A spraying drone's booms fold forward for transport, and each ends with a spray head of about 1 kg. The head's flank must come to rest beside the front leg, a round tube of 35 mm diameter, at 62.6 mm from the tube's axis, with a push of about 10 N. The flank stands upright, while the leg leans inward by 14° toward its top. Forty thousand rests a year are needed, for outdoor use with pesticide and daily washing.

The load is small and the reach is long, so this is a light moulding in PA6-GF30. A band 30 mm long grips the leg; its bore leaves room for adhesive, so the leg needs no hole. This gap is 0.1 mm on the diameter at the lower end and, with the taper, 0.7 mm at the upper one, so the adhesive must be one that fills gaps. The band is 3.5 mm thick at the lower end and 2.6 mm at the upper one.

From it a pad reaches out to 62.95 mm. It narrows from 26 mm at the band to 18 mm at the end, and is 18 mm long along the leg. A solid pad of that size would sink and warp as it cools. I core it right through, which leaves a frame with walls of about 3 mm. The two sides stand almost in line with the push, so 10 N hardly loads them.

Band, pad and hollow all run along the leg and taper for release. The rest therefore forms in one half of the mould, all but one rounding, and with no slides. The corners at the pad's end are rounded with 5 mm so that they don't mark the spray head. As the leg leans, though, the upright flank bears on the end's lower edge alone, and a sharp edge would mark it. I round this edge with 1.5 mm, and the rounding runs on along the pad's sides. It takes 0.35 mm off the reach, so the pad is longer by as much, and the flank still rests at 62.6 mm. The mould's other half forms the rounding without a slide. The halves meet at its top, only about 0.05 mm clear of the flank, so any flash there must be taken off.

CAD program (build123d, mm):

```python
"""Boom rest. Band on a front leg, with a pad that the folded spray head lies against."""

import math
from build123d import *

Z = Vector(0, 0, 1)
CUT = Mode.SUBTRACT
DRAFT = 1.5
CORE_DRAFT = 0.6


def tan(degrees):
    return math.tan(math.radians(degrees))


def facing(origin, normal):
    """A work plane through a point, square to a direction."""
    return Plane(origin=origin, z_dir=normal)


GLUE_GAP = 0.1
LEG_D = 35
BOOM_REST_REACH = 62.6
EDGE_R, EDGE_LOSS = 1.5, 0.35  # rounding of the pad's lower edge, and the reach that it costs on the leaning leg


def disc(d, at=((0, 0),)):
    with BuildSketch() as sketch:
        with Locations(*at):
            Circle(d / 2)
    return sketch.sketch


def outline(points, r=0):
    """A polygon; a third number at a point is that corner's radius, r that of the others."""
    flat = [tuple(p[:2]) for p in points]
    area = sum(a[0] * b[1] - b[0] * a[1] for a, b in zip(flat, flat[1:] + flat[:1]))
    with BuildSketch() as sketch:
        Polygon(*(flat if area > 0 else flat[::-1]), align=None)
        for p in points:
            if radius := p[2] if len(p) > 2 else r:
                fillet(sketch.vertices().sort_by_distance((*p[:2], 0))[0], radius)
    return sketch.sketch


def prism(sketch, z0, z1, slope=DRAFT, on=Plane.XY):
    """The sketch at z0, extruded to z1; it narrows on the way by the draft angle."""
    pull = Z if z1 > z0 else -Z
    with BuildPart() as part:
        extrude(Pos(0, 0, z0) * sketch, abs(z1 - z0), dir=pull)
    solids = part.solids()
    if slope:
        sides = lambda solid: [f for f in solid.faces() if abs(f.normal_at().Z) < 0.5]
        solids = [s.draft(sides(s), facing((0, 0, z0), pull), slope) for s in solids]
    return Part([on.location * s for s in solids])


def pad(sketch, z0, z1, slope=DRAFT, on=Plane.XY):
    add(prism(sketch, z0, z1, slope, on))


def pocket(sketch, z0, z1, slope=DRAFT, on=Plane.XY):
    add(prism(sketch, z0, z1, slope, on), mode=CUT)


def spun(profile, on=Plane.XY):
    """The outline (radius, height), revolved about the plane's normal."""
    with BuildPart() as part:
        revolve(Plane.XZ * outline(profile), Axis.Z)
    return on.location * part.part


def rod(d, z0, z1, on=Plane.XY, bore=0, slope=0):
    """A cylinder or tube; with a slope it narrows from z0 to z1."""
    return spun([(bore / 2, z0), (d / 2, z0), (d / 2 - abs(z1 - z0) * tan(slope), z1), (bore / 2, z1)], on)


with BuildPart() as part:
    tip = BOOM_REST_REACH + EDGE_LOSS
    pad(outline([(-13, 14), (13, 14), (9, tip, 5), (-9, tip, 5)]), 0, 18, 1)
    # The upright flank bears on the end's lower edge; the rounding runs on along the sides
    fillet(part.edges().sort_by(Axis.Y)[-1], EDGE_R)
    pad(disc(LEG_D + 7), 0, 30, 1)
    pocket(outline([(-10, 10), (10, 10), (6, BOOM_REST_REACH - 3, 2), (-6, BOOM_REST_REACH - 3, 2)]) - disc(LEG_D + 7.4), 0, 19, -1)
    add(rod(LEG_D + GLUE_GAP, 0, 31, slope=-CORE_DRAFT), mode=CUT)

result = part.part
```
